Every cable from the control cabinet and every air hose from the cell ends at one plate on the back of a robot's pedestal. Please design that plate; 300 a year.

It lies on a gasket in a recess of 178 x 328 mm, over a window of 140 x 290 mm. From the centre, seen from outside, the pedestal has M5 threads at (±74, ±153), (0, ±153) and (±78, 0 and ±76).

It carries:
- two power connectors, insert 54 x 38, M3 screws at ±34/±19
- four signal connectors, insert 40 x 18, M3 screws at ±27
- three round connectors, insert 14 mm, M3 screws at ±9.5/±9.5
- six G3/8 bulkhead unions, 21 mm across flats, with lock nuts
- a battery board inside, on two M3 spacers 26 mm apart
- three M4 earth screws

Plugs are pushed and pulled by hand. Indoors, with dust.

This is a flat plate full of openings, so laser cutting suits it. I choose 3 mm mild steel, painted. It gives the M3 connector screws six turns of thread, so no loose nuts are needed behind the plate. The G3/8 unions get only about two turns, and their lock nuts take the load.

The plate is 170 x 320 mm with 10 mm corners. That leaves 4 mm of room in the recess and laps the window by 15 mm for the gasket. Connector openings are 1 mm larger than the inserts.

The round connectors sit in a row at the top, the power connectors at the left with the unions beside them, and the signal connectors in two rows below. Unions stand 26 mm apart across and 36 mm apart in height. The earth screws are tapped into the plate, and toothed washers bite through the paint.

The model, in CadQuery:

```python
"""Base panel."""

import cadquery as cq

AIR_THREAD = 16.66  # G3/8, ISO 228
CLEARANCE = {2: 2.4, 2.5: 2.9, 3: 3.4, 4: 4.5, 5: 5.5, 6: 6.6, 8: 9}  # ISO 273, medium
PANEL = (170, 320)
PANEL_SHEET = 3
POWER_SOCKETS, POWER_SOCKET = [(-26, 63), (-26, -3)], (58, 42)
SIGNAL_SOCKETS, SIGNAL_SOCKET = [(-34, -54), (34, -54), (-34, -96), (34, -96)], (44, 22)
USER_SOCKETS, USER_SOCKET = [(-50, 114), (-21, 114), (8, 114)], 19
AIR_INLETS = [(x, y) for y in (64, 28, -8) for x in (30, 56)]
PANEL_EARTH = [(-34, 30), (-18, 30), (0, -130)]
BATTERY_POSTS = [(50, 132), (50, 106)]


def corners(x, y, about=(0, 0)):
    return [(about[0] + i * x, about[1] + j * y) for i, j in ((1, 1), (-1, 1), (-1, -1), (1, -1))]


PANEL_SCREWS = corners(74, 153) + [(0, 153), (0, -153)] + [(x, y) for x in (-78, 78) for y in (-76, 0, 76)]


def socket_screws(kind, at):
    """Where the screws of a panel socket stand."""
    if kind == "signal":
        return [(at[0] + side * (SIGNAL_SOCKET[0] / 2 + 5), at[1]) for side in (1, -1)]
    return corners(POWER_SOCKET[0] / 2 + 5, POWER_SOCKET[1] / 2 - 2, at) if kind == "power" else corners(USER_SOCKET / 2, USER_SOCKET / 2, at)


BASE_SOCKETS = dict(power=POWER_SOCKETS, signal=SIGNAL_SOCKETS, user=USER_SOCKETS)
SOCKET_SCREWS = [p for kind, spots in BASE_SOCKETS.items() for at in spots for p in socket_screws(kind, at)]


def socket_openings(spots, size):
    return (
        cq.Workplane("XY")
        .pushPoints(spots)
        .rect(size[0] - 3, size[1] - 3)
        .extrude(PANEL_SHEET)
        .edges("|Z")
        .fillet(2)
    )


result = (
    cq.Workplane("XY")
    .rect(*PANEL)
    .extrude(PANEL_SHEET)
    .edges("|Z")
    .fillet(10)
    .cut(socket_openings(POWER_SOCKETS, POWER_SOCKET))
    .cut(socket_openings(SIGNAL_SOCKETS, SIGNAL_SOCKET))
    .faces(">Z")
    .workplane()
    .pushPoints(USER_SOCKETS)
    .hole(15)
    .pushPoints(PANEL_SCREWS)
    .hole(CLEARANCE[5])
    .pushPoints(BATTERY_POSTS)
    .hole(CLEARANCE[3])
    .pushPoints(SOCKET_SCREWS)
    .hole(3)
    .pushPoints(AIR_INLETS)
    .hole(AIR_THREAD)
    .pushPoints(PANEL_EARTH)
    .hole(4)
)
```
